- Four keys and two lamp windows for a mower's control panel, which rain can reach when its lid is open. No water may pass to the circuit board below.
- Datum: panel's upper face, z 0; x rearward, mm.
- Panel: 3 thick. Key holes, 11.6 in diameter, at x -70, y ±9 and ±27. Lamp holes, 3.8, at x -54, y ±9.
- Circuit board: its upper face is fixed at z -12. Switch buttons end at z -6.8 under each key hole, and lamps sit under theirs.
- The board is screwed up against the panel's bosses, the nearest at x -84 and -48, y ±39, 6.2 across.
- Pressed by wet or gloved fingers, from frost to summer heat.
- 20,000 a year.

Keys, lamp windows and seal can be one piece if the material is soft, so I press it in silicone, which stays flexible in frost. A sheet 1 mm thick and 71 × 34 mm lies under the panel and lets each key move by bending.

The seal needs no screws of its own. A skirt round the sheet is moulded 0.55 mm too long for the gap, and a bead on top stands up by another 0.55 mm. When the board is screwed home, it pushes the skirt up and squeezes the bead against the panel, all the way round.

The keys are 11 mm across in 11.6 mm holes and are drawn 2.5 mm proud, with the sheet flat against the panel. Skirt, sheet and bead are 10.1 mm tall in a 9 mm gap, so the rubber is squeezed by only 11%, and the bead stays about 0.5 mm high and holds the sheet that far below the panel. The keys then stand about 2 mm proud, still enough for a glove. Under each, a foot about 5 mm wide is drawn to end at z -6, and comes down to about z -6.5 with the sheet; that leaves about 0.3 mm of free travel above its switch. Feet drawn right down to the switches, at z -6.8, would push them by up to 0.5 mm, where a common one travels 0.25 mm, and could hold them down. Two 3.6 mm plugs fill the lamp holes, so the grey silicone must be a translucent grade.

CAD program (CadQuery, mm):

```python
"""Keypad. The panel's upper face, z 0 in the brief, is at z 250 here; x and y are the same."""

import math
import cadquery as cq

DRAFT = 1.5
WALL = 3  # the panel's thickness
WELL_Z = 250
KEYS, KEY_D, KEY_FOOT_Z, KEYPAD_SQUEEZE = [(-70, -27), (-70, -9), (-70, 9), (-70, 27)], 11, 244, 0.55  # the squeezed bead lowers the feet by 0.5, to 0.3 above the switches
LAMPS, KEYPAD = [(-54, -9), (-54, 9)], [(-80, 35.5, 3), (-46, 35.5, 3)]
BOARD_T = 1.6
KEY_BOARD_Z = 236.4


def lean(height, angle=DRAFT):
    return height * math.tan(math.radians(angle))


def outline(grow, z):
    """The keypad's rounded outline, moved outward by grow, at height z."""
    (x0, y, r), (x1, _, _) = KEYPAD
    return (
        cq.Sketch()
        .rect(x1 - x0 + 2 * grow, 2 * (y + grow))
        .vertices()
        .fillet(r + grow)
        .reset()
        .moved(cq.Location(cq.Vector((x0 + x1) / 2, 0, z)))
    )


def prism(z0, z1, draft, grow):
    """The outline carried from z0 to z1; it narrows on its way by the draft."""
    end = outline(grow - lean(abs(z1 - z0), draft), z1)
    return cq.Workplane("XY").placeSketch(outline(grow, z0), end).loft(ruled=True)


under = WELL_Z - WALL
pad = cq.Workplane("XY").placeSketch(outline(0, under - 1)).extrude(1)

for z0, z1, outer, inner in (
    (under - 1, KEY_BOARD_Z + BOARD_T - KEYPAD_SQUEEZE, 0, -2),
    (under, under + KEYPAD_SQUEEZE, -0.2, -1.8),
):  # the board presses the skirt up, and the bead seals
    pad = pad.union(prism(z0, z1, DRAFT, outer).cut(prism(z0, z1, -DRAFT, inner)))

key = (
    cq.Workplane("XZ")
    .polyline([
        (0, KEY_FOOT_Z),
        (2.4, KEY_FOOT_Z),
        (2.6, under - 0.5),
        (KEY_D / 2, under - 0.5),
        (KEY_D / 2 - 0.15, WELL_Z + 2.5),
        (0, WELL_Z + 2.5),
    ])
    .close()
    .revolve(360, (0, 0), (0, 1))
    .faces(">Z")
    .edges()
    .fillet(1)
)
for x, y in KEYS:
    pad = pad.union(key.translate((x, y, 0)))

lamp = cq.Workplane(obj=cq.Solid.makeCone(3.6 / 2, 3.6 / 2 - lean(WALL, 1), WALL))
for x, y in LAMPS:
    pad = pad.union(lamp.translate((x, y, under)))

result = pad
```
